At 4,140 rpm and up to 0.93 N m, this hollow shaft drives a strain wave gear from a motor, round a slow 20 mm tube that carries a 20.56 mm sleeve from z = 7.5 upward. Measured from the front bearing's forward face, z = 0, it carries that bearing (25 × 37 × 7, 125 N of thrust), a keyed rotor of 25 bore at −21 to −10, a second 25 mm bearing at −27.5 to −23.5 and, behind it, a 54 mm encoder magnet carrier that must run true and clamps the whole stack; a stop ring on the tube begins at −33.8, and a slow hub held against it reaches round the shaft's end, up to −32.6, with a recess of 23.8 bore. In front, a 28 mm seal lip runs at 1.6 to 5.6, a flexible ball bearing 6.5 wide sits at 8.5 to 15 on an ellipse of 30.7 by 29.9, and a 26 × 4 seal for the tube goes inside the front end; the yearly need is 1,000.

Cam and shaft are one piece because only 5 mm of radius lie between the tube and the ellipse's short side, too little for a coupling. So the cam must be true to the bearings: the 25 mm journal is ground first, and the cam is milled last, held on it. The material is 42CrMo4 bar at 30 HRC, turned; the 28 mm seal land is ground and hard-chromed against wear.

The bore is 21, leaving a 2 mm wall and 0.22 round the sleeve. The cam is 0.015 oversize, enough to grip the flexible bearing without using up its clearance, and a 32.5 mm collar stops it. The front end is bored 26 for the tube's seal.

A keyway 1.1 deep leaves 0.9 of wall under it. Behind the rear bearing 1.4 mm of journal continue to centre the magnet carrier, followed by an M24 × 0.5 thread. Two notches in the end hold the shaft while that is tightened.

The part in CadQuery (millimetres):

```python
"""Camshaft."""

import cadquery as cq

LENGTH = 72.5
LEAD = 0.3  # lead-in on seats, pilots and holes
CAM_GRIP = 0.015  # interference of the cam in its flexible bearing, m5 on the girth: a tighter fit would load the balls all round
FLANGE_T = 3
RING_T = 15
SPLINE_T = 6
BRIM_T = 3
LAND_H = 1.5
CAM_D, CAM_LIFT, CAM_W, CAM_DOWN = 30.3, 0.2, 6.5, 2.5  # ellipse: mean diameter, rise of each lobe
STACK = 10
ROTOR_L = 11
SHAFT_D, SHAFT_BORE, SEAL_LAND_D, CAM_COLLAR_D, CAM_COLLAR_T = 25, 21, 28, 32.5, 1.5
NUT_THREAD = 24
RELIEF_D = 23.2
RELIEF_W = 1
NUT_PILOT_L = 1.4
STUB_D, STUB_L, STUB_NOTCH_W = 23, 1.2, 3  # a two-pronged sleeve holds the camshaft here while the nut takes 3 N m
JOURNAL_RELIEF_D, JOURNAL_RELIEF_W = 24.6, 0.8  # run-out of the grinding wheel
KEY_W, KEY_L, KEYWAY_DEPTH = 2, 8, 1.1  # DIN 6885 A
SPACER_D, FRONT_SPACER_L, REAR_SPACER_L = 27, 3, 2.5
FRONT_BEARING_W = 7
BEARING_W = 4
TUBE_SEAL_D = 26
SHAFT_SEAL_T = 4
STATOR_DOWN = 2.5
DRIVER_T = 1.6
SENSOR_T = 1
STANDOFF_H = 4
CHIP_H, SENSE_GAP, TRACK_T = 0.9, 0.4, 1
HUB_FLANGE_T = 1
HUB_GAP = 0.4
XT30_H = 9.5
Z_FLANGE = LENGTH - FLANGE_T
Z_SPLINE = Z_FLANGE - SPLINE_T
Z_RING_TOP = Z_SPLINE - LAND_H
Z_RING = Z_RING_TOP - RING_T
Z_HOUSING = Z_RING - BRIM_T
Z_CAM = Z_FLANGE - CAM_DOWN - CAM_W
Z_STATOR = Z_HOUSING - STATOR_DOWN - STACK
Z_ROTOR = Z_STATOR + (STACK - ROTOR_L) / 2
Z_FRONT_BEARING = Z_ROTOR + ROTOR_L + FRONT_SPACER_L
Z_SHOULDER = Z_FRONT_BEARING + FRONT_BEARING_W
Z_NUT = Z_ROTOR - REAR_SPACER_L - BEARING_W
Z_DRIVER = XT30_H
Z_SENSOR = Z_DRIVER + DRIVER_T + STANDOFF_H
Z_TRACK = Z_SENSOR + SENSOR_T + CHIP_H + SENSE_GAP
Z_HUB = Z_TRACK + TRACK_T
Z_NUT_BACK = Z_HUB + HUB_FLANGE_T + HUB_GAP
Z_SHAFT_END = Z_NUT_BACK - STUB_L


def broken(corners):
    """Corners (diameter, z) or (diameter, z, chamfer) of a closed half section, as points (radius, z)."""
    points = []
    for before, (d, z, *size), after in zip(corners[-1:] + corners[:-1], corners, corners[1:] + corners[:1]):
        here = cq.Vector(d / 2, z)
        for other in (before, after) if size else (None,):
            p = here + (cq.Vector(other[0] / 2, other[1]) - here).normalized() * size[0] if other else here
            points.append((p.x, p.y))
    return points


CAM_FOOT, CAM_TOP, SHAFT_END = Z_CAM - Z_SHOULDER, Z_CAM + CAM_W - Z_SHOULDER, Z_SHAFT_END - Z_SHOULDER
LAND_FOOT, LAND_TOP = 1.5, CAM_FOOT - CAM_COLLAR_T
THREAD_FOOT, RELIEF_TOP = Z_NUT_BACK - Z_SHOULDER, Z_NUT - NUT_PILOT_L - Z_SHOULDER
KEY_Z = Z_ROTOR + ROTOR_L / 2 - Z_SHOULDER
CAMSHAFT = [
    (SHAFT_BORE, SHAFT_END, 0.15), (STUB_D, SHAFT_END, 0.15), (STUB_D, THREAD_FOOT - (NUT_THREAD - STUB_D) / 2), (NUT_THREAD, THREAD_FOOT),
    (NUT_THREAD, RELIEF_TOP - RELIEF_W), (RELIEF_D, RELIEF_TOP - RELIEF_W), (RELIEF_D, RELIEF_TOP),
    (SHAFT_D, RELIEF_TOP, LEAD), (SHAFT_D, -JOURNAL_RELIEF_W), (JOURNAL_RELIEF_D, -JOURNAL_RELIEF_W), (JOURNAL_RELIEF_D, 0),
    (SPACER_D, 0), (SEAL_LAND_D, LAND_FOOT), (SEAL_LAND_D, LAND_TOP),
    (CAM_COLLAR_D, LAND_TOP, LEAD), (CAM_COLLAR_D, CAM_FOOT), (CAM_D + 1, CAM_FOOT), (CAM_D + 1, CAM_TOP),
    (TUBE_SEAL_D, CAM_TOP, LEAD), (TUBE_SEAL_D, CAM_TOP - SHAFT_SEAL_T), (SHAFT_BORE, CAM_TOP - SHAFT_SEAL_T, LEAD)]

cam_surround = (
    cq.Workplane("XY", origin=(0, 0, CAM_FOOT))
    .circle(CAM_COLLAR_D / 2)
    .ellipse((CAM_D + CAM_GRIP) / 2 + CAM_LIFT, (CAM_D + CAM_GRIP) / 2 - CAM_LIFT)
    .extrude(CAM_W)
)
keyway = (
    cq.Workplane("YZ", origin=(SHAFT_D / 2 - KEYWAY_DEPTH, 0, 0))
    .center(0, KEY_Z)
    .slot2D(KEY_L, KEY_W, 90)
    .extrude(KEY_W)
)
notch = cq.Workplane("XY", origin=(0, 0, SHAFT_END)).rect(SHAFT_D, STUB_NOTCH_W).extrude(STUB_L)

shaft = (
    cq.Workplane("XZ")
    .polyline(broken(CAMSHAFT))
    .close()
    .revolve(360, (0, 0, 0), (0, 1, 0))
    .cut(cam_surround)
    .faces(">Z")
    .edges("not %CIRCLE")
    .chamfer(LEAD)
    .cut(keyway)
    .cut(notch)
)

result = shaft
```
